When something strikes a robot's camera head, the head should fold away before its small gear motor is damaged. This gear drives the head's tilt shaft through a slipping ring.

- Shaft and ring: a tolerance ring of 12 × 14 × 5 mm sits on the 12 mm shaft and slips at 2.4 N m. The gear is pushed on over it.
- Driving gear: 40 teeth, module 0.8, 20° pressure angle, 5 mm wide, hardened, 32 mm away.
- Housing: a pocket 35.5 mm across. The bearing's floor lies 1 mm below the gear and the lid's gasket 1 mm above it.
- Speed: up to 180° a second at the head.
- The slip torque must stay steady over repeated knocks.
- 400 are needed a year.

A distance of 32 mm and a 40-tooth partner give 40 teeth here too, so the ratio is 1:1. The tips are 33.6 mm across and clear the pocket by about 1 mm.

The ring limits the load: 2.4 N m at a 16 mm radius is 150 N on the teeth, or some 95 MPa at their roots over a 5 mm face. 42CrMo4 as supplied carries that without hardening, and it gives the ring a firm seat to slip on.

The blank is turned and its bore reamed to 14 mm, because the grip of the ring, and so the slip torque, depends on that diameter. A 0.4 mm chamfer at one end leads the gear over the ring. The teeth are then hobbed and thinned by 0.08 mm for backlash.

With 8 mm of steel between bore and tooth roots, the gear can stay a plain disc.

The model, in CadQuery:

```python
"""Tilt gear. It slips on its tolerance ring at 2.4 N m, so that a knock folds the head away and spares the gear head."""

import math
import cadquery as cq


def polar(r, angle):
    return (r * math.cos(math.radians(angle)), r * math.sin(math.radians(angle)))


LEAD_IN = 0.8
BACKLASH = 0.08
TILT_GEAR = (0.8, 40, 5)  # module, teeth, width
TILT_STUB = 12
TILT_RING = (TILT_STUB, 14, TILT_GEAR[2])


def spur_outline(gear):
    """Involute teeth, 20 degrees, with a tooth on +x."""
    module, teeth, _ = gear
    pitch = module * teeth / 2
    base, root, tip = pitch * math.cos(math.radians(20)), pitch - 1.25 * module, pitch + module

    def half(r):
        unrolled = [math.tan(a) - a for a in (math.radians(20), math.acos(min(base / r, 1)))]
        return math.degrees((math.pi * module / 2 - BACKLASH) / (2 * pitch) + unrolled[0] - unrolled[1])

    start = max(base, root)
    middle = (start + tip) / 2
    step = 360 / teeth
    outline = cq.Workplane("XY").moveTo(*polar(root, -half(root)))
    for k in range(teeth):
        at = 360 * k / teeth
        if base > root:
            outline = outline.lineTo(*polar(base, at - half(root)))
        outline = (
            outline.threePointArc(polar(middle, at - half(middle)), polar(tip, at - half(tip)))
            .threePointArc(polar(tip, at), polar(tip, at + half(tip)))
            .threePointArc(polar(middle, at + half(middle)), polar(start, at + half(start)))
        )
        if base > root:
            outline = outline.lineTo(*polar(root, at + half(root)))
        outline = outline.threePointArc(polar(root, at + step / 2), polar(root, at + step - half(root)))
    return outline.close()


gear = (
    spur_outline(TILT_GEAR)
    .extrude(TILT_GEAR[2])
    .faces("<Z")
    .workplane(origin=(0, 0, 0))
    .cskHole(TILT_RING[1], TILT_RING[1] + LEAD_IN, 90)
)

result = gear
```
